A plastic radio box of about 0.6 kg hangs behind the rear landing-gear arch of a cargo multicopter, and this piece joins the two. Take the middle of the box's lower front edge as datum, x across and y up. The box's front is 112 mm wide and 64 mm high, and the box reaches 90 mm back. It takes 2.9 mm thread-cutting screws at (±50, 16) and (±50, 44), and antenna leads come forward out of it at (±30, 32). The arch offers two M4 bolts at (±42, -19.8), whose nuts lie on the box's side. Landings reach 2 g. Fifty are made each year.

Arch and box face each other, so a flat plate between them is enough, with no bends. It is cut by laser from 2 mm 7075-T6.

At 2 g the box pulls with 12 N about 45 mm behind the plate, roughly 0.5 N·m. The two strips beside the window are 17 mm wide each, or 13.6 mm at a screw hole. There they have a section modulus of 18 mm³ together, so they see about 30 MPa.

The plate is 114 mm wide in front of the box and narrows to 104 mm at its foot, which reaches 30 mm below the box's floor. There the arch bolts' nuts sit clear of the box. An 80 x 32 mm window lets both antenna leads pass straight through, and still leaves 5.3 mm of metal outside each box screw's hole. The upper edge stops 10 mm short of the box's top.

The part in build123d (millimetres):

```python
"""Radio bracket. Bolted to the rear arch; x across the aircraft, y up from the box's floor."""

import math
from build123d import *

PLATE = 2
M3 = 3.4
M4 = 4.5
ARCH_Z = 279.5
ARCH_PATH = [(669, -17), (215, -34.5)]  # crown and knee: radius, degrees
CROWN_BOLTS = (42, 128)
RADIO_Z = 298
RADIO_W = 112
RADIO_H = 64
RADIO_SCREWS = [(y, z) for y in (-50, 50) for z in (16, 44)]


def polar(radius, degrees):
    return radius * math.cos(math.radians(degrees)), radius * math.sin(math.radians(degrees))


def station(height, arcs, s):
    """The frame at distance s along a centre line that starts level at (0, height), runs through its arcs and goes straight on."""
    here, heading = Vector(0, height), 0
    for radius, sweep in arcs:
        run = min(s, radius * math.radians(abs(sweep)))
        turn = math.copysign(math.degrees(run / radius), sweep)
        here += Vector(polar(2 * radius * math.sin(run / radius / 2), heading + turn / 2))
        heading, s = heading + turn, s - run
    return Pos(here + Vector(polar(s, heading))) * Rot(0, 0, heading)


def arch(s):
    return station(ARCH_Z, ARCH_PATH, s)


def polygon(points, radius=0):
    """A polygon with rounded corners; a third number on a point is that corner's own radius."""
    with BuildSketch() as shape:
        with BuildLine():
            Polyline([tuple(p)[:2] for p in points], close=True)
        make_face()
        for p in points:
            if r := p[2] if isinstance(p, tuple) and len(p) > 2 else radius:
                fillet(shape.vertices().sort_by_distance(tuple(p)[:2])[0], r)
    face = shape.face()
    return face if face.normal_at().Z > 0 else -face


def both_sides(points):
    """A half outline and its mirror image about the y axis."""
    return [*points, *((-p[0], *p[1:]) for p in reversed(points))]


y, z, _ = arch(CROWN_BOLTS[0]).position
with BuildPart() as bracket:
    with BuildSketch():
        add(polygon(both_sides([(y + 10, z - RADIO_Z - 10), (RADIO_W / 2 + 1, 0), (RADIO_W / 2 + 1, RADIO_H - 10)]), 4))
        with Locations((0, 28)):
            RectangleRounded(80, 32, 6, mode=Mode.SUBTRACT)
        with Locations([(way * y, z - RADIO_Z) for way in (1, -1)]):
            Circle(M4 / 2, mode=Mode.SUBTRACT)
        with Locations(RADIO_SCREWS):
            Circle(M3 / 2, mode=Mode.SUBTRACT)
    extrude(amount=PLATE)

result = bracket.part
```
